- Covers the hand opening over the cable terminals in the connector box of a robot's base.
- The opening is 47 by 131 mm, in a flat cast-iron top.
- Round it are four M6 threads, in a rectangle of 69 by 153 mm on the same centre.
- The flat top around the opening is about 91 by 172 mm.
- It is opened only when cables are changed, and must bear a person's foot.
- Coolant splashes and dust. The box is kept at a slight overpressure of air, 0.1 bar.
- 400 a year.

A flat plate on a soft gasket is enough here. I laser-cut the plate from 3 mm mild steel, tumble the edges and paint it. At 87 by 171 mm it overlaps the opening by 20 mm all round, which gives a wide joint face and puts the screws well clear of the hole.

The four 6.6 mm holes lie 9 mm from the edges, so the screw heads sit fully on the plate. The corners have a 5 mm radius.

Between its screws the plate spans 153 mm. A foot of 1000 N, over a shoe's width of 90 mm, stresses it to 1000 N / 4 × (153 − 45) mm / (87 × 3² / 6 mm³) = 207 N/mm², against the steel's 235, even if the gasket bears nothing. The overpressure pushes with 0.01 N/mm² × 47 × 131 mm = 62 N, nothing for four M6 screws. Air leaking outward keeps dust and splashes away only while the supply is on. Without it, a plate straight on the iron is not even splash-tight: coolant lies on the flat top and creeps between plate and rough casting, down to the 400 V terminals. So the lid has a gasket of 3 mm closed-cell nitrile foam, with the plate's outline and a window of 47 by 131 mm. Round each screw an M6 washer, 1.6 mm thick, lies in a 13 mm hole in the foam. It stops the plate there, so the screws can be drawn tight without crushing the foam. That leaves M6 x 12 screws 7.4 mm of thread in the iron. The foam parts the lid from the base, so I keep the paint off under the screw heads, and the screws earth it. The gasket is a piece of its own, cut from sheet. The model below is the plate alone, 1.6 mm above the iron, where the washers hold it.

The model, in build123d:

```python
"""Box lid, where it sits on its gasket on the robot's base: z is up from the base's underside, and the opening's centre is at x = -417.5, y = 182.5, z = 272."""

import math
from typing import NamedTuple
from build123d import *

PX = (1, 0, 0)
PY = (0, 1, 0)
PZ = (0, 0, 1)
PITCH = {3: 0.5, 4: 0.7, 5: 0.8, 6: 1, 8: 1.25, 10: 1.5, 12: 1.75, 16: 2, 20: 2.5, 24: 3}  # ISO 261 coarse
CLEARANCE = {3: 3.4, 4: 4.5, 5: 5.5, 6: 6.6, 8: 9, 10: 11, 12: 13.5, 16: 17.5, 20: 24}  # ISO 273
HEAD = {3: 5.5, 4: 7, 5: 8.5, 6: 10, 8: 13, 10: 16, 12: 18, 16: 24, 20: 30}  # ISO 4762
LEAD_IN = 0.5


class Holes(NamedTuple):
    """Like holes in one face. way points out of the face; kind: drilled, tapped, reamed or flat (counterbore, spot face)."""
    way: tuple
    points: list
    d: float
    depth: float
    kind: str = "tapped"
    through: bool = False
    above: float = 0  # a counterbore also clears what stands so far over the face

    def lifted(self, height):
        return [Vector(p) + Vector(self.way) * height for p in self.points]

    def clearance(self, grip):
        """The holes for the same screws in the piece that they clamp."""
        return Holes(self.way, self.lifted(grip), CLEARANCE[self.d], grip, "drilled", True)

    def counterbore(self, grip, depth, above=0):
        return Holes(self.way, self.lifted(grip + depth), HEAD[self.d] + 2, depth, "flat", above=above)

    def from_behind(self):
        return self._replace(way=tuple(-v for v in self.way), points=self.lifted(-self.depth))


class Flat(NamedTuple):
    """A milled face at level, with the corners of the area that the cutter sweeps."""
    way: tuple
    level: float
    corners: list
    height: float


class Track(NamedTuple):
    """A ring groove in a face, round z, with a lead-in on its inner wall: level is its floor."""
    way: tuple
    level: float
    bore: float
    d: float
    height: float


class Relief(NamedTuple):
    """The groove at a thread's shoulder, two pitches wide; side is the way the thread runs from there."""
    d: float
    shoulder: float
    side: int


class Groove(NamedTuple):
    """A groove for a circlip, an O-ring or a cutter's run-out, in a shaft or bore of diameter d."""
    d: float
    floor: float
    start: float
    end: float


def facing(way, at=(0, 0, 0)):
    """The plane through at that looks along way; its x is the next axis (X: Y, Y: Z, Z: X)."""
    way = Vector(way).normalized()
    side = Vector((PY, PZ, PX)[max(range(3), key=lambda k: round(abs(tuple(way)[k]), 6))])
    return Plane(at, x_dir=side - way * side.dot(way), z_dir=way)


def rectangle(u0, u1, v0, v1):
    return [(u0, v0), (u1, v0), (u1, v1), (u0, v1)]


def winding(points):
    """1 if the points run counter-clockwise, else -1."""
    return 1 if sum(a.cross(b).Z for a, b in zip(points, points[1:] + points[:1])) > 0 else -1


def inset(corners, wall):
    """The corners of an outline that lies wall further in."""
    points = [Vector(c) for c in corners]
    normals = [Vector(0, 0, winding(points)).cross(b - a).normalized() for a, b in zip(points, points[1:] + points[:1])]
    return [tuple(p + (a + b) * (wall / (1 + a.dot(b))))[:2] for p, a, b in zip(points, normals[-1:] + normals, normals)]


BOX_BACK = -465
BOX_HEIGHT = 205
BOX_STEPS = TOWER, BOX_MIDDLE, BOX_WING = [(85, 280, -362, 272), (-150, 262, -292, BOX_HEIGHT), (-290, -100, -372, 150)]
BOX_LID, BOX_LID_THICK = rectangle(BOX_BACK + 4, TOWER[2] - 12, TOWER[0] + 12, TOWER[1] - 12), 3  # over the sockets' terminals
BOX_LID_SCREWS = Holes(PZ, [(x, y, TOWER[3]) for x, y in inset(BOX_LID, 9)], 6, 12)
GASKET_THICK = 1.6  # a piece of its own: foam of 3, pressed until the plate meets the washers in its holes
TRACK_LEAD = 1


def place(way, level, u, v):
    """The point at level on the axis of way; u and v are the other two of x, y, z in turn."""
    return Vector((level, u, v) if way[0] else (u, level, v) if way[1] else (u, v, level))


def outline(way, level, corners, radius=0):
    """A corner's third number is a radius of its own."""
    plane = facing(way, place(way, level, 0, 0))
    points = [plane.to_local_coords(place(way, level, *c[:2])) for c in corners]
    with BuildSketch(plane) as sketch:
        Polygon(*points[::winding(points)], align=None)
        if radius:
            fillet(sketch.vertices(), radius)
        for at, corner in zip(points, corners):
            if corner[2:]:
                fillet(sketch.vertices().sort_by_distance(at)[0], corner[2])
    return sketch.sketch


def slab(way, level, corners, height, radius=0, draft=0, edge=0):
    """An outline raised along way, with its far edge rounded."""
    with BuildPart() as part:
        extrude(outline(way, level, corners, radius), height, taper=draft)
        if edge:
            fillet(part.faces().sort_by(Axis((0, 0, 0), way))[-1].edges(), edge)
    return part.part


def spun(profile, way=PZ, at=(0, 0, 0), radius=0):
    """A profile of (radius, height) revolved about way."""
    with BuildPart() as part:
        with BuildSketch(Plane.XZ) as sketch:
            Polygon(*profile, align=None)
            if radius:
                fillet([v for v in sketch.vertices() if v.X > 0], radius)
        revolve(axis=Axis.Z)
    return facing(way, at) * part.part


def ring(bore, outside, start, end):
    return spun(rectangle(bore / 2, outside / 2, start, end))


def cut(*solids):
    if solids:
        add(list(solids), mode=Mode.SUBTRACT)


def hole_profile(holes):
    r, depth = holes.d / 2, holes.depth
    if holes.through or holes.kind == "flat":
        return rectangle(0, r, -depth, holes.above)
    core, past, point = {"tapped": (r - PITCH.get(holes.d, 0) / 2, 2 * PITCH.get(holes.d, 0), 20), "reamed": (r - 0.1, 1, 31), "drilled": (r, 0, 31)}[holes.kind]
    return [(0, holes.above), (r, holes.above), (r, -depth), (core, -depth), (core, -depth - past), (0, -depth - past - core * math.tan(math.radians(point)))]


def swept(f):
    """What the tool takes away at a feature."""
    if isinstance(f, Holes):
        hole = spun(hole_profile(f))
        return [facing(f.way, p) * hole for p in f.points]
    if isinstance(f, Flat):
        return [slab(f.way, f.level, f.corners, f.height, 10)]
    if isinstance(f, Groove):
        return [ring(f.floor, f.d + 1, f.start, f.end) if f.floor < f.d else ring(0, f.floor, f.start, f.end)]
    if isinstance(f, Relief):
        return [ring(f.d - 1.6 * PITCH[f.d], f.d + 1, *sorted((f.shoulder, f.shoulder + 2 * f.side * PITCH[f.d])))]
    r, h = f.d / 2, f.height
    if isinstance(f, Track):
        return [spun([(f.bore / 2, 0), (r, 0), (r, h), (f.bore / 2 - TRACK_LEAD, h), (f.bore / 2, h - TRACK_LEAD)], f.way, (0, 0, f.level))]
    mouth = [(r, h - LEAD_IN), (r + LEAD_IN, h)] if f.fit else [(r, h)]
    return [spun([(0, 0), (r, 0), *mouth, (0, h)], f.way, f.at)]


def machine(*features):
    cut(*[solid for f in features for solid in swept(f)])


with BuildPart() as lid:
    add(slab(PZ, TOWER[3] + GASKET_THICK, BOX_LID, BOX_LID_THICK, 5))
    machine(BOX_LID_SCREWS.clearance(GASKET_THICK + BOX_LID_THICK))

result = lid.part
```
